In a small outrunner motor, twelve magnets turn round the winding. This ring carries them and closes their magnetic circuit.

- It is fixed inside an aluminium bell of 18.4 mm bore, between the open rim and a ledge 7.05 mm above it.
- Magnets: arcs of 25°, 5.5 mm long and 0.65 mm thick, 0.094 g each. They stop on the same ledge. Their inner faces must lie at 7.7 mm radius, evenly spaced.
- They put about 1.06 T across the air gap. The ring should stay under 1.7 T or so.
- Speed up to 40,000 rpm, torque up to 0.033 N·m.
- The magnets are glued by hand, so their spacing should not depend on skill.
- Damp air now and then.
- 2,000 rings a year.

Carrying flux asks for soft iron, so the ring is mild steel S235, turned and bored from tube and blackened against rust.

Twelve shallow keyways are broached in the bore, 0.2° wider than the magnets on each side. The ribs between them space the magnets while the glue sets. The keyways' floor is at 8.37 mm radius: the magnet's back plus 0.02 mm for glue.

The outside is 18.44 mm, a 0.04 mm press in the bell, which leaves 0.85 mm of iron behind a magnet. Half a magnet's flux turns each way, so the ring sees 1.06 × 1.75 × 5.5 / (0.85 × 7.05) = 1.7 T, right at the limit. It gets there by using the full 7.05 mm length, longer than the magnets.

At top speed each magnet presses outward with about 13 N, into the steel and not on the glue. A 0.3 mm chamfer starts the press fit.

The part in CadQuery (millimetres):

```python
"""Flux ring. Twelve keyways leave ribs between them, which space the magnets while their glue sets."""

import cadquery as cq

STATOR_D = 15
STATOR_H = 5
STATOR_Z = 5
POLES, AIR_GAP, MAGNET_H, MAGNET_T, MAGNET_ARC = 12, 0.2, 5.5, 0.65, 25
RING_D, RING_BORE, KEYWAY_PLAY, GLUE = 18.44, 16.4, 0.2, 0.02  # a keyway for each magnet; its play a side is in degrees
KEYWAY_R = STATOR_D / 2 + AIR_GAP + MAGNET_T + GLUE  # the 0.85 of iron behind it carries the magnets' flux at under 1.7 T
MAGNET_Z = STATOR_Z + (STATOR_H - MAGNET_H) / 2
LEDGE_Z = MAGNET_Z + MAGNET_H  # ring and magnets stop on a ledge in the bell
BELL_Z = 3.2


def turned(profile, arc=360):
    """A solid of revolution about z from (radius, z) points."""
    return cq.Workplane("XZ").polyline(profile).close().revolve(arc, (0, 0, 0), (0, 1, 0))


top = LEDGE_Z - BELL_Z
yoke = turned([(RING_BORE / 2, 0), (RING_D / 2, 0), (RING_D / 2, top - 0.3), (RING_D / 2 - 0.3, top), (RING_BORE / 2, top)])
keyway = turned(
    [(STATOR_D / 2, 0), (KEYWAY_R, 0), (KEYWAY_R, top), (STATOR_D / 2, top)],
    MAGNET_ARC + 2 * KEYWAY_PLAY,
)
for i in range(POLES):
    yoke = yoke.cut(keyway.rotate((0, 0, 0), (0, 0, 1), i * 360 / POLES - KEYWAY_PLAY))

result = yoke
```
